The swinging tail of a small aircraft is a flat wedge between two side members. Design the side member. Datum: the hinge axis; u aft, z up, in mm.

- Hinge: a bush of 5.2 outside diameter, fixed in this part.
- Three cross plates, 1 thick, with front faces at u 12, 70 and 130. Their tabs are 12, 8 and 5 tall, centred on z 0.
- Drive: a gear wheel on the hinge axis, glued into the first two cross plates, turns the tail and holds it against the load.
- Trailing edge: a 3 mm tube at u 188.5.
- Flat sheets cover the tail above and below.
- The fuselage is 43 deep at the hinge. Its side plate stands 0.5 outside this part, and its top cover ends at u −6.
- Swing: 35° each way.
- Load: 5.5 N up or down at the trailing edge. Assume that one side may carry it all.
- Eight a year, light, and the same for left and right.

Everything here lies in one plane, so a plate is the natural form: 1 mm phenolic laminate, routed, with no left or right.

The outline tapers in straight lines from 36 mm deep at u 10 to 3 mm at the trailing tube, so the cover sheets stay flat. The front is cut back to a 6 mm radius round the hinge. At 35° the upper front corner comes to u −2, still more than 3 mm behind the fuselage's cover.

Slots 1.15 mm wide take the cross plates' tabs. The hinge hole is 5.5 mm, with room for glue round the bush.

Two windows save mass and leave rims 4 mm deep. With the whole load on one side, bending is worst in the front window's rims, if the second cross plate alone holds the tail. That plate then gives 5.5 × 188.5 / 70.5 = 14.7 N, and the hinge 9.2 N. Half-way along the window, at u 42, the rims are 26 mm apart between centres and carry 9.2 × 42 / 26 = 15 N each, in push and pull. Their slope of 0.092 adds 2 × 15 × 0.092 = 2.8 N to the 9.2 N across them, so each rim bends under 6 N on half the window's 48 mm: 6 × 24 / (1 × 4² / 6) = 54 MPa, and 15 / 4 = 4 MPa of push or pull on top. The laminate takes about 100 MPa in bending, so 58 MPa is safe. Behind the windows, bending peaks near the trailing edge. At u 172 the plate is 6 mm deep and sees 5.5 × 16.5 / (1 × 6² / 6) = 15 MPa, which the laminate stands easily.

The model, in FreeCAD:

```python
"""Tail side, lying flat: u runs along X, z along Y, and the thickness along Z."""

import math
import FreeCAD as App
import Part
from FreeCAD import Vector

PLATE = 1
STUB = 3
SOCKET = 0.3
MORTISE = 1.15
TAIL_L = 190
TAIL_ROOT = 10
TAIL_ROOT_HALF = 18
TAIL_END_R = STUB / 2
TAIL_WALLS = (TAIL_ROOT + 2, 70, 130)
BUSH_D = 5.2


def sin(a):
    return math.sin(math.radians(a))


def cos(a):
    return math.cos(math.radians(a))


def tan(a):
    return math.tan(math.radians(a))


def polar(r, a):
    return r * cos(a), r * sin(a)


TAIL_END = TAIL_L - TAIL_END_R
TAIL_SLOPE = math.degrees(math.atan2(TAIL_ROOT_HALF - TAIL_END_R, TAIL_END - TAIL_ROOT))


def line(a, b):
    return Part.makeLine(Vector(*a), Vector(*b))


def arc(a, b, c):
    return Part.Arc(Vector(*a), Vector(*b), Vector(*c)).toShape()


def prism(edges):
    return Part.Face(Part.Wire(edges)).extrude(Vector(0, 0, PLATE))


def window(corners, radius):
    points = [Vector(x, y, 0) for x, y in corners]
    s = prism(Part.makePolygon(points + points[:1]).Edges)
    upright = [e for e in s.Edges if e.BoundBox.ZLength > PLATE / 2]
    return s.makeFillet(radius, upright)


def slot(u, tab):
    r, h = MORTISE / 2, tab / 2
    return prism([
        line((u + r, -h), (u + r, h)),
        arc((u + r, h), (u, h + r), (u - r, h)),
        line((u - r, h), (u - r, -h)),
        arc((u - r, -h), (u, -h - r), (u + r, -h)),
    ])


def tail_half(u):
    return TAIL_ROOT_HALF - (u - TAIL_ROOT) * tan(TAIL_SLOPE)


TAIL_TABS = dict(zip(TAIL_WALLS, (12, 8, 5)))

lug = polar(6, 125)
p = prism([
    arc(lug, (-6, 0), (lug[0], -lug[1])),
    line((lug[0], -lug[1]), (TAIL_ROOT, -TAIL_ROOT_HALF)),
    line((TAIL_ROOT, -TAIL_ROOT_HALF), (TAIL_END, -TAIL_END_R)),
    arc((TAIL_END, -TAIL_END_R), (TAIL_L, 0), (TAIL_END, TAIL_END_R)),
    line((TAIL_END, TAIL_END_R), (TAIL_ROOT, TAIL_ROOT_HALF)),
    line((TAIL_ROOT, TAIL_ROOT_HALF), lug),
])

cuts = [Part.makeCylinder((BUSH_D + SOCKET) / 2, PLATE)]
for u, tab in TAIL_TABS.items():
    cuts.append(slot(u + PLATE / 2, tab))
for a, b in ((18, 66), (75, 126)):
    cuts.append(window([(a, 4 - tail_half(a)), (b, 4 - tail_half(b)), (b, tail_half(b) - 4), (a, tail_half(a) - 4)], 3))

result = p.cut(cuts)
Part.show(result)
```
